Someone will lift a drone's battery by its leads. A two-part grip in the pack's rear cover must then take 50 N before the soldered joints do. The lower jaw belongs to the cover; the upper one is to be designed, 40 a year.

Datum: midway between the leads on the jaws' parting line, y up, depth from the cover's inner face outward.

- Leads: two, 4.2 mm thick, at x = ±3.6. The lower jaw has grooves 4.6 mm wide and 1.6 mm deep; each lead must end up squeezed by 1 mm.
- The lower jaw runs from 1.2 mm inside to 5 mm outside the inner face.
- Two M2 screws come up from below at x = ±9.5, at a depth of 2.1 mm, and rise 4 mm above the parting line.
- Room: an opening 25.6 mm wide and 8.8 mm high above the parting line.
- The part goes in last, from outside, over leads already in place.

The bar is a small block with two grooves and two threads, printed in PA12 powder. Its grooves mirror the lower jaw's: 4.6 mm wide and 1.6 deep. Closed, they leave 3.2 mm for a 4.2 mm lead, the 1 mm of squeeze asked for. The extra width takes only part of the insulation pushed aside: closed, the grooves leave 12.5 mm² for a lead of 13.9 mm². The rest has to fill the gaps between the strands or creep out at the ends. Both ends of each groove are flared by 0.6 mm, so a lead bent hard over the edge isn't cut.

The bar's threads are M2 heat-set inserts pushed in from the parting face; their knurls take the screws' pull. Their holes are 5.4 mm deep, more than the 4 mm the screws rise. At 7.6 mm high the bar keeps 2.2 mm of nylon over them and still has 1.2 mm of free height in the opening.

It is 25 mm wide, with 0.3 mm of play a side, and as deep as the lower jaw, 6.2 mm. Less the two flares, the leads get their full squeeze over 5 mm. The 50 N hold is an estimate to be tested.

The part in CadQuery (millimetres):

```python
"""Lead bar. x, y and the depth z run as in the brief, but the parting line lies at y = -18."""

import cadquery as cq

SIDES = (-1, 1)
LEAD = 0.3  # lead-in chamfer
XT60_PITCH = 7.2
FRAME_T = 5
LEAD_Z = -18
LEAD_PINCH = (4.6, 3.2)
JAW_W = 25
JAW_Z = (-1.2, FRAME_T)
BAR_H = 7.6
BAR_SCREWS = [(s * 9.5, 2.1) for s in SIDES]


def insert_holes(body, thread, depth, at, plane):
    """Holes for heat-set inserts, sunk into a plane."""
    return (
        body.copyWorkplane(plane)
        .pushPoints(at)
        .cskHole(thread + 1, thread + 1 + 2 * LEAD, 90, depth)
    )


def lead_jaw(y0, y1):
    """One side of the cord grip, its grooves flared at both ends."""
    height = JAW_Z[1] - JAW_Z[0]
    base = cq.Workplane("XY", origin=(0, LEAD_Z, JAW_Z[0]))
    grooves = (
        base.pushPoints([(s * XT60_PITCH / 2, 0) for s in SIDES])
        .slot2D(*LEAD_PINCH)
        .extrude(height)
    )
    groove_area = cq.selectors.BoxSelector(
        (-XT60_PITCH, LEAD_Z - LEAD_PINCH[1], JAW_Z[0] - 1),
        (XT60_PITCH, LEAD_Z + LEAD_PINCH[1], JAW_Z[1] + 1),
    )
    side = cq.Workplane("XY", origin=(0, (y0 + y1) / 2, JAW_Z[0])).box(
        JAW_W, y1 - y0, height, centered=(True, True, False)
    )
    return (
        base.box(JAW_W, 4 * BAR_H, height, centered=(True, True, False))
        .cut(grooves)
        .faces("|Z")
        .edges(groove_area)
        .chamfer(0.6)
        .intersect(side)
    )


jaw = lead_jaw(LEAD_Z, LEAD_Z + BAR_H)
result = insert_holes(jaw, 2, 5.4, BAR_SCREWS, cq.Workplane("XZ", origin=(0, LEAD_Z, 0)))
```
